Strain wave gearbox, 5,000 a year. Your part's toothed mouth is bent oval and turns a robot link. z runs from the link's face toward the motor; angles are right-handed about it.

- Link: 70 mm spigot, 2 mm high; M3 bolts on an 84 mm circle at 0, 15, 45 and 75° in each quarter.
- Bearing outer ring: 90 mm diameter, face at z = 3, with the same holes and M3 threads at 30°. The heads of those four screws stand 3 mm off your face at z = 0, so the link needs pockets for them.
- Bearing inner ring: 51.6 mm bore, z = 4 to 17. You enter through it.
- Flexible bearing: 49.085 mm outside, 7 mm wide, centred at z = 25. It lifts the teeth 0.24 mm at two lobes.
- Internal gear: 202 teeth, module 0.254, tips on 51.01 mm, z = 19 to 29. Flanks 10°, addendum 0.147, dedendum 0.3 mm.

Torque: 40 N m, momentarily 147, over 5 billion bends. Our finest hob is module 0.3.

Bending and torque pull the wall in opposite directions. At 0.3 mm the tube sees 128 MPa of shear at 147 N m. The rim under the tooth roots is 0.55 mm and bends at about 53 MPa before the notch effect.

A 0.4 mm diaphragm joins the tube to the 3 mm brim, so the tube can cone as its mouth goes oval. The corner has a 2 mm radius, and a 2.5 mm ramp leads up to the 8.5 mm tooth band, so neither change of section is abrupt.

I turn it from 42CrMo4 tube bought at 36-40 HRC, because hardening would warp so thin a wall. Module 0.254 is too fine for the hob, so ring dies cut the 200 teeth while the wall is still thick. Bore and brim are finished true to them afterwards. A flared lead-in at the mouth helps the bearing enter.

The part in build123d (millimetres):

```python
"""Flexspline. Brim, diaphragm, thin tube and tooth band in one piece; a tooth lies on +x."""

import math
from build123d import *

UNIT_D = 90  # h6 on brim and outer ring, which are centred on each other by it
BODY_L = 29
EDGE = 0.3  # usual chamfer
FINE_EDGE = 0.15
MODULE = 0.254  # 100 diametral pitch
FLEX_TEETH = 200
PRESSURE_ANGLE = 10  # on the pitch line; the crown leans 50 degrees at the tip
ADDENDUM, DEDENDUM, CROWN_R = 0.147, 0.3, 0.25
THINNING = 0.005  # room for the mouth's greater lift; 5 arcsec of backlash remain
GAP_W = math.pi * MODULE / 2 + THINNING
FLEX_PITCH_R = MODULE * FLEX_TEETH / 2
FLEX_TIP_R = FLEX_PITCH_R + ADDENDUM
BRIM_T = 3
RECESS_D = 70  # H7 pilot for the output flange
DIAPHRAGM_T = 0.4
RECESS_DEPTH = BRIM_T - DIAPHRAGM_T
RECESS_FILLET = 0.5
TUBE_BORE = 49.1
TUBE_WALL = 0.3
CORNER_R = 2
BAND_W = 8.5  # tooth band
BAND_RAMP = 2.5
MOUTH_LEAD, MOUTH_FLARE = 0.45, 0.2  # lead-in for the wave bearing
BRIM_PCD = 84
BOLT_HOLE = 3.5  # for the user's M3 bolts
HOLE_MOUTH = 4.2
BRIM_HOLE_ANGLES = [quarter + a for quarter in range(0, 360, 90) for a in (0, 15, 45, 75)]
BRIM_SCREW_ANGLES = [quarter + 30 for quarter in range(0, 360, 90)]


def polar(radius, angle, centre=(0, 0)):
    return (centre[0] + radius * math.cos(math.radians(angle)), centre[1] + radius * math.sin(math.radians(angle)))


def bolt_circle(diameter, angles):
    return [polar(diameter / 2, a) for a in angles]


def tooth_gap(pitch_r, way, steps=2):
    """Points round a gap on +x: steps + 1 on a crown, 2 steps + 1 on the root, steps + 1 on the other crown. way is 1 for outer teeth and -1 for inner."""
    lean = math.radians(PRESSURE_ANGLE)
    top = math.asin(1.1 * ADDENDUM / CROWN_R + math.sin(lean))  # a little past the tips
    root_r = (GAP_W / 2 * math.cos(lean) - DEDENDUM * math.sin(lean)) / (1 - math.sin(lean))
    crown = [(GAP_W / 2 + CROWN_R * (math.cos(lean) - math.cos(a)), CROWN_R * (math.sin(a) - math.sin(lean)))
             for a in (top + (lean - top) * k / steps for k in range(steps + 1))]
    root = [(root_r * math.cos(a), root_r * (1 - math.sin(a)) - DEDENDUM) for a in (lean + (math.pi / 2 - lean) * k / steps for k in range(steps + 1))]
    side = crown + root
    return [polar(pitch_r + way * height, math.degrees(half / pitch_r)) for half, height in [(-w, h) for w, h in side] + side[-2::-1]]


def gap_section(pitch_r, way):
    p = tooth_gap(pitch_r, way)
    with BuildSketch() as gap:
        with BuildLine():
            ThreePointArc(p[0], p[1], p[2])
            Line(p[2], p[3])
            ThreePointArc(p[3], p[5], p[7])
            Line(p[7], p[8])
            ThreePointArc(p[8], p[9], p[10])
            Line(p[10], p[0])
        make_face()
    return gap.sketch


def facing_brim(points, z=0):
    return [Location((x, y, z), (180, 0, 0)) for x, y in points]


rim, recess, bore, skin = UNIT_D / 2, RECESS_D / 2, TUBE_BORE / 2, TUBE_BORE / 2 + TUBE_WALL
band, gap = BODY_L - BAND_W, gap_section(FLEX_PITCH_R, 1)
with BuildPart() as flexspline:
    with BuildSketch(Plane.XZ) as section:
        Polygon((recess + EDGE, 0), (rim - EDGE, 0), (rim, EDGE), (rim, BRIM_T - FINE_EDGE), (rim - FINE_EDGE, BRIM_T),
                (skin, BRIM_T), (skin, band - BAND_RAMP), (FLEX_TIP_R, band),
                (FLEX_TIP_R, BODY_L - EDGE), (FLEX_TIP_R - EDGE, BODY_L), (bore + MOUTH_FLARE, BODY_L), (bore, BODY_L - MOUTH_LEAD),
                (bore, RECESS_DEPTH), (recess, RECESS_DEPTH), (recess, EDGE), align=None)
        for corner, radius in (((bore, RECESS_DEPTH), CORNER_R), ((skin, BRIM_T), CORNER_R - TUBE_WALL), ((recess, RECESS_DEPTH), RECESS_FILLET)):
            fillet(section.vertices().sort_by_distance(corner)[0], radius)
    revolve(axis=Axis.Z)
    with Locations(facing_brim(bolt_circle(BRIM_PCD, BRIM_HOLE_ANGLES + BRIM_SCREW_ANGLES))):
        CounterSinkHole(BOLT_HOLE / 2, HOLE_MOUTH / 2, BRIM_T, 90)
    with BuildSketch(Plane.XY.offset(band - BAND_RAMP)):
        with PolarLocations(0, FLEX_TEETH, 180 / FLEX_TEETH):
            add(gap)
    extrude(amount=BAND_RAMP + BAND_W, mode=Mode.SUBTRACT)

result = flexspline.part
```
